A gearmotor turns the lead screw that slides a battery inside a dry glider hull, and it needs a holder on the moving bracket. The bracket's flat top lies 25 mm below the screw's axis, and has two M4 threads 18 mm either side of that axis, reached from above. The motor is 36 mm across, 96.5 mm long and weighs 0.4 kg. Its face has a pilot 22 mm across and 2.5 mm high, and four M3 threads, 7 mm deep, on a 28 mm circle at 45°. It gives 1.5 N m and may be snatched at 2 g. Build 20 a year.

The motor must point straight at the screw. The pilot's bore sets its height over the foot, and the face it is screwed to sets its direction, so what matters is that bore, face and foot agree. I mill all three in one set-up, in a block of 6061-T6, 46 mm wide, 45 mm high and 8 mm thick.

The forces are small. Torque puts 1.5/0.036 = 42 N on each bolt. The motor's overhang adds 8 N × 52 mm over a 4 mm heel, about 50 N a bolt. The thickness comes from the bolts: they run down through the block's full height, and a 4.5 mm hole leaves 1.75 mm of wall on either side. From above, a key reaches them past the motor.

The pilot's bore is 22.1 mm and goes right through, which leaves room for the shaft and is simple to cut. Four 3.4 mm holes take M3 × 12 screws, which enter the motor by 4 mm.

The model, in CadQuery:

```python
"""Motor mount. The origin lies on the screw's axis, in the face that takes the motor; Y points up from the bracket, Z toward the screw."""

import math
import cadquery as cq


def polar(radius, *angles, about=(0, 0)):
    return [(about[0] + radius * math.cos(math.radians(a)), about[1] + radius * math.sin(math.radians(a))) for a in angles]


CLEAR = {3: 3.4, 4: 4.5, 5: 5.5, 6: 6.6, 8: 9}
BEAM_W = 40
CARRIAGE_TOP = BEAM_W / 2 + 16
BRACKET_T = 5
DECK = CARRIAGE_TOP + BRACKET_T
SCREW_Z = 66
BLOCK_W, BLOCK_H, BLOCK_BOLT_Y = 46, 45, 18
MOTOR_MOUNT_T = 8
PITCH_MOTOR_BOSS = 22
PITCH_MOTOR_SCREWS = polar(14, 45, 135, 225, 315)


def seat(body, d):
    """A bore with a lead-in; here it is as deep as the block, and goes right through."""
    return (
        body.faces(">Z").workplane(origin=(0, 0, 0))
        .hole(d)
        .faces("<Z").edges("%CIRCLE").chamfer(0.3)
    )


def pedestal(thickness):
    """A block about the lead screw's axis, bolted down from above."""
    bottom = DECK - SCREW_Z
    return (
        cq.Workplane("XY", origin=(0, bottom, 0))
        .box(BLOCK_W, BLOCK_H, thickness, centered=(True, False, False))
        .copyWorkplane(cq.Workplane("XZ", origin=(0, bottom, thickness / 2)))
        .pushPoints([(y, 0) for y in (-BLOCK_BOLT_Y, BLOCK_BOLT_Y)])
        .hole(CLEAR[4])
    )


mount = seat(pedestal(MOTOR_MOUNT_T), PITCH_MOTOR_BOSS + 0.1)
mount = (
    mount.faces(">Z").workplane(origin=(0, 0, 0))
    .pushPoints(PITCH_MOTOR_SCREWS)
    .hole(CLEAR[3])
)

result = mount
```
